- Keeps a 215 kg battery tray on course while it rolls sideways into a vehicle, and holds it there on rough ground. Two per vehicle, one each side of the tray.
- Datum: top of the two support rails; x = 0 at the middle of the stowed tray.
- The rails are 50 mm square and run along x. Their outer faces are 560 mm apart.
- The tray is 554 mm wide and 651 mm long. Its floor rolls 32 mm above the datum.
- It enters from +x, through an opening 590 mm wide at x = 700 mm.
- At the far end a plug floats by 4 mm each way, so the tray may be no further off line.
- Side load: 1 g, or 2.1 kN.
- Dust and some water; 40 a year.

Welded flat against the rails' outer faces, two strips stand 560 mm apart. That leaves the tray 3 mm of play each side, within the plug's 4 mm of float, with no machining or adjustment.

Each strip rises 25 mm above the tray's floor. The side load acts at most 57 mm above the rail: 2,100 N × 57 mm on 651 × 6 mm of plate gives about 31 MPa, so 6 mm of S235 is ample.

The strip is 1,066 mm long, from 60 mm past the stowed tray to 20 mm short of the opening. The opening lets a tray arrive up to 18 mm off line. Beyond 3 mm it would run into the end of a straight strip, and it would ride up onto one whose top slopes up from the tray's floor, instead of being steered. So the strip keeps its full height to the end, and its last 60 mm are left unwelded and bent outward by 18 mm. That makes a mouth 596 mm wide, 3 mm more on each side than the opening. Turned over, the same strip serves the other side. It is laser-cut, bent, and painted with the frame.

The part in FreeCAD (millimetres):

```python
"""Tray guide: x is the brief's x, y is up, z points away from the tray, and the top of the rails lies at y = 390."""

import math

import FreeCAD as App
import Part
from FreeCAD import Vector

HALF = 750
TUB = 340
TUBE = 50
INNER = HALF - TUBE
CELL = (627, 67, 306)
TRACK_HEIGHT = 32
PACKING = 6
TRAY_END_T = 6
TRAY_END = CELL[0] / 2 + PACKING + TRAY_END_T
TRAY_Z = TUB + TUBE + TRACK_HEIGHT
FLARE = (60, 18)  # the unwelded end's length, and how far it is bent outward to catch a tray that comes in off line


def across(angle):
    """The direction through the sheet's thickness, where the sheet has turned by the angle."""
    return Vector(-math.sin(angle), 0, math.cos(angle))


low, high, end = TUB + 15, TRAY_Z + 25, INNER - 20

# The section of the folded sheet, with the bend's inner radius equal to the thickness
bend = math.atan2(FLARE[1], FLARE[0])
inner, outer = TRAY_END_T, 2 * TRAY_END_T
centre = Vector(end - FLARE[0] - outer * math.tan(bend / 2), low, outer)
near = [centre - across(a) * outer for a in (0, bend / 2, bend)]
far = [centre - across(a) * inner for a in (bend, bend / 2, 0)]
start = Vector(-TRAY_END - 60, low, 0)
start_far = start + across(0) * TRAY_END_T
tip = Vector(end, low, FLARE[1])
tip_far = tip + across(bend) * TRAY_END_T

section = Part.Face(Part.Wire([
    Part.LineSegment(start, near[0]).toShape(),
    Part.Arc(*near).toShape(),
    Part.LineSegment(near[2], tip).toShape(),
    Part.LineSegment(tip, tip_far).toShape(),
    Part.LineSegment(tip_far, far[0]).toShape(),
    Part.Arc(*far).toShape(),
    Part.LineSegment(far[2], start_far).toShape(),
    Part.LineSegment(start_far, start).toShape(),
]))
part = section.extrude(Vector(0, high - low, 0))

# All four corners are round, so that the strip can be turned over for the other side
part = part.makeFillet(5, [e for e in part.Edges if abs(e.Length - TRAY_END_T) < 0.01])

result = part
Part.show(result)
```
